Design the seal under the square flange of a cable connector; 800 a year. Datum: connector axis.

- Flange: 38.1 mm square, corners R4, flat.
- Seat: flat aluminium with a 29.5 mm port, at least as large as the flange. There is no recess and no metal stop.
- Four M3 screws on a 29.4 mm square clamp the flange. They also earth the connector shell, so they must stay tight.
- The connector's rear body is 28.6 mm in diameter and passes through.
- A cable may pull 100 N in any direction, 22.5 mm above the flange underside, and the connector must not rock.
- Coolant splash and spatter, -25 to 60 °C.

Nothing stops the flange but the gasket itself. Sponge would keep yielding, letting the connector rock and the screws lose tension, so this is solid NBR, which also resists coolant.

Sheet 1 mm thick is enough between two flat faces. It is squeezed to about 0.8 mm, or 20%.

The outline follows the flange, 38.1 mm square with R4 corners, so the rubber supports it right to the edge against the cable's pull. The 29.5 mm opening matches the port and clears the connector body by 0.45 mm all round. This leaves a 4.3 mm band at the narrowest part of the sides. The 3.4 mm screw holes lie outside the sealing band, with 4.3 mm of rubber between them and the port.

It is cut from sheet in one pass.

The part in CadQuery (millimetres):

```python
"""Flange gasket."""

import cadquery as cq

M3_CLEAR = 3.4
GASKET = 1
PORT = 29.5
FLANGE = 38.1
FLANGE_CORNER = 4
FLANGE_PITCH = 29.4

gasket = (
    cq.Workplane("XY")
    .box(FLANGE, FLANGE, GASKET, centered=(True, True, False))
    .edges("|Z")
    .fillet(FLANGE_CORNER)
    .faces(">Z")
    .workplane(origin=(0, 0, GASKET))
    .hole(PORT)
    .rarray(FLANGE_PITCH, FLANGE_PITCH, 2, 2)
    .hole(M3_CLEAR)
)

result = gasket
```
